- Front panel of a small robot's electronics box; it shows the distance sensor, main switch and two lamps.
- Datum: x to the robot's right from its centreline, z up from the floor.
- Stands in a floor rebate with its bottom at z 26; the seat rests on it at z 72. Box width 122.
- Side walls butt against its inner face between x 58 and 61 on each side, and enter it by 1 mm.
- Distance sensor: two 16 mm cans at x 21 and 47, z 55.5, pushed through from inside.
- Rocker switch: cut-out 8.5 wide, 13.5 high, at x −31.5, z 50. Its catches, at top and bottom, grip a panel of about 1.5 mm.
- Lamps: 5 mm, at x −47.5, z 44.5 and 57.5.
- Indoor use, finger pressure on the switch, a 50 N hand on the seat above.
- Quantity: 10 a year.

The switch and the box disagree about thickness. Its catches want 1.5 mm, while a wall that is glued on edge and carries the seat wants more. I make the wall from 3 mm PVC and thin it only behind the switch, with a 19 × 13 mm recess that leaves 1.5 mm and gives the catches room.

The panel is 122 × 46 mm. Recess and side-wall rebates are both cut from the inner face, so the router does everything from one side. The rebates are 1 mm deep and 3 mm wide, and hold the side walls square while the cement sets.

The can holes are 16.4 mm, 0.2 mm clear all round, so both cans enter together despite small errors in their pitch. They leave 9.6 mm of wall between them. Lamp holes are 5.2 mm; lamps and cans are glued.

CAD program (OpenSCAD, mm):

```openscad
// Front wall, drawn lying on its outer face at z = 0: x runs to the robot's right, and y is the height above the floor, the brief's z.
// Places named _Y count to the robot's left, so they change sign when drawn.

$fn = 96;

SHEET = 3;
BOX_W = 122;
CLEAR = 24;
WALL_H = 45;
FLOOR = CLEAR + SHEET;
BOX_TOP = FLOOR + WALL_H;
SIDE = BOX_W / 2;
INNER = SIDE - SHEET;
REBATE = 1;
WALL_FOOT = FLOOR - REBATE;
CAN_PITCH = 26;
CAN_HOLE = 16.4;
RANGER_Y = -34;
RANGER_Z = 55.5;
ROCKER_Y = 31.5;
ROCKER_Z = 50;
// cut-out of a 15 x 10.5 rocker switch
ROCKER_CUT_L = 13.5;
ROCKER_CUT_W = 8.5;
ROCKER_CUT_R = 0.5;
// the wall is thinned inside for its catches
ROCKER_PANEL = 1.5;
ROCKER_RECESS = [19, 13, 2];
// 5 mm lamps: red, blue
LAMP_Y = 47.5;
LAMP_Z = [44.5, 57.5];
LAMP_HOLE = 5.2;
eps = 0.01;

// Places in a straight line about their middle.
function row(middle, way, count, pitch) =
    [for (k = [0 : count - 1]) middle + way * pitch * (k - (count - 1) / 2)];

CANS = row([RANGER_Y, RANGER_Z], [1, 0], 2, CAN_PITCH);

module rounded_rectangle(l, w, r) {
    offset(r = r)
        square([l - 2 * r, w - 2 * r], center = true);
}

module hole(d) {
    translate([0, 0, -eps])
        cylinder(d = d, h = SHEET + 2 * eps);
}

// Where the side walls enter an end wall.
module end_rebates() {
    for (side = [0, 1])
        mirror([side, 0, 0])
            translate([INNER, 0, SHEET - REBATE])
                cube([SHEET + eps, BOX_TOP + eps, REBATE + eps]);
}

difference() {
    translate([-SIDE, WALL_FOOT, 0])
        cube([BOX_W, BOX_TOP - WALL_FOOT, SHEET]);

    translate([-ROCKER_Y, ROCKER_Z, -eps])
        linear_extrude(SHEET + 2 * eps)
            rounded_rectangle(ROCKER_CUT_W, ROCKER_CUT_L, ROCKER_CUT_R);

    end_rebates();

    translate([-ROCKER_Y, ROCKER_Z, ROCKER_PANEL])
        linear_extrude(SHEET)
            rotate(90)
                rounded_rectangle(ROCKER_RECESS[0], ROCKER_RECESS[1], ROCKER_RECESS[2]);

    for (can = CANS)
        translate([-can[0], can[1], 0])
            hole(CAN_HOLE);

    for (z = LAMP_Z)
        translate([-LAMP_Y, z, 0])
            hole(LAMP_HOLE);
}
```
